Design the turning part of a hand valve that opens or shuts the air to one finger of a therapy glove.

Heights are from the air way's axis, along the turning axis:
- Barrel: 8.4 mm outside, from -7 to +5.5 mm. Bore 5 mm at the rear, and about 6.2 mm from -2.4 mm to the front.
- A silicone sleeve from -2.4 to +2.4 mm, 4.5 mm bore, seals on this part; its ports are 1.7 mm.
- Two opposite notches in the front rim, 2.2 mm deep, let a 2.2 mm wide lug swing exactly 90 degrees, from along the air way to across it.
- The next valve is 19.5 mm away; stay within 15 mm of the axis on that side.

It is turned by a carer's fingers, with up to 20 N at the end of the grip, and the setting must be visible. It must come out without tools for a new sleeve. 150,000 a year.

One acetal moulding combines plug, lever, stops and catch; it slides well and springs back.

The 4.8 mm shank stretches the sleeve and has a 1.7 mm cross hole. The lever points along that hole, so it shows the setting. It is 14.5 mm long. At 20 N its root, about 4.5 x 3 mm, sees some 25 MPa in bending.

Two lugs, 2.2 mm wide, run in the barrel's notches. The 290 N mm from the lever puts about 40 N on each.

Behind the barrel, a 5.6 mm bead catches the 5 mm bore by 0.3 mm on each side. A 2 mm slit, 5.9 mm long, lets the two prongs close as they pass, and pinching them frees the plug.

The mould opens along the lever and the cross hole, so slit and hole need no slide. A blind hole cores the 7.2 mm hub, which would otherwise be the thickest place.

CAD program (OpenSCAD, mm):

```openscad
// Valve plug. Its slit nose snaps out behind the barrel; pinched together, it lets the plug out for a new seal.

$fn = 96;
eps = 0.01;

DRAFT = 1;
BARREL_D = 8.4;
BARREL_BACK = -7;
BARREL_FRONT = 5.5;
PLUG_D = 4.8;
PLUG_PLAY = 0.2;
JOURNAL_AT = 4.2;
PORT_D = 1.7;
PLUG_BEAD = 5.6;
PLUG_NOSE = 1.8;
PLUG_FLATS = 3.4;
PLUG_SLIT = 2;
PLUG_CORE = 3;
SEAL_SEAT = 6.2;
SEAL_L = 4.8;
HUB_D = 7.2;
HUB_TOP = 12;
HUB_CORE_AT = 8.8;
LEVER_L = 14.5;
LEVER_W = 4.2;
LEVER_T = 3;
LEVER_CORNER = 0.9;
LEVER_FILLET = 0.5;
LUG_W = 2.2;
LUG_H = 2.2;

d = PLUG_D;
behind = BARREL_BACK - 0.2;
hub = BARREL_FRONT + 0.1;
journal = SEAL_SEAT - PLUG_PLAY;
tip = behind - PLUG_NOSE;

// Revolves a profile of [diameter, along] about the z axis.
module turned_part(profile) {
    rotate_extrude()
        polygon([
            [0, profile[0][1]],
            for (p = profile) [p[0] / 2, p[1]],
            [0, profile[len(profile) - 1][1]]
        ]);
}

// One rounded corner of the lever, drafted along z and filleted at its end.
module lever_corner() {
    shoulder = LEVER_L - LEVER_FILLET;
    r = LEVER_CORNER - shoulder * tan(DRAFT) - LEVER_FILLET / cos(DRAFT);
    steps = 16;
    turned_part([
        [2 * LEVER_CORNER, 0],
        for (i = [0:steps])
            let (a = DRAFT + (90 - DRAFT) * i / steps)
            [2 * (r + LEVER_FILLET * cos(a)), shoulder + LEVER_FILLET * sin(a)]
    ]);
}

module lever() {
    translate([0, 0, HUB_TOP - 0.2 - LEVER_T / 2])
        rotate([-90, 0, 0])
            hull()
                for (x = [-1, 1], y = [-1, 1])
                    translate([x * ((LEVER_W + 0.4) / 2 - LEVER_CORNER), y * (LEVER_T / 2 - LEVER_CORNER), 0])
                        lever_corner();
}

difference() {
    union() {
        turned_part([
            [d - 0.6, tip],
            [PLUG_BEAD, behind - 0.4],
            [PLUG_BEAD, behind - 0.05],
            [d, behind],
            [d, JOURNAL_AT],
            [journal, JOURNAL_AT + 0.1],
            [journal, hub],
            [HUB_D, hub],
            [HUB_D, HUB_TOP - 0.5],
            [HUB_D - 1, HUB_TOP]
        ]);
        lever();
        // the lugs run in the body's notches
        translate([-LUG_W / 2, -(BARREL_D - 0.2) / 2, BARREL_FRONT - LUG_H + 0.2])
            cube([LUG_W, BARREL_D - 0.2, LUG_H + 1]);
    }

    // slit
    translate([-PLUG_SLIT / 2, -PLUG_BEAD / 2, tip - eps])
        cube([PLUG_SLIT, PLUG_BEAD, -SEAL_L / 2 - 0.7 - tip + eps]);

    // flats on the nose
    for (y = [-PLUG_FLATS / 2 - 2, PLUG_FLATS / 2])
        translate([-PLUG_BEAD / 2, y, behind])
            mirror([0, 0, 1])
                cube([PLUG_BEAD, 2, PLUG_NOSE + eps]);

    // port
    rotate([90, 0, 0])
        cylinder(d = PORT_D, h = d + 1, center = true);

    // cores the hub from the side opposite the lever
    translate([0, 0, HUB_CORE_AT])
        rotate([-90, 0, 0])
            turned_part([[PLUG_CORE + 0.2, -HUB_D / 2 - eps], [PLUG_CORE, 1.8]]);
}
```
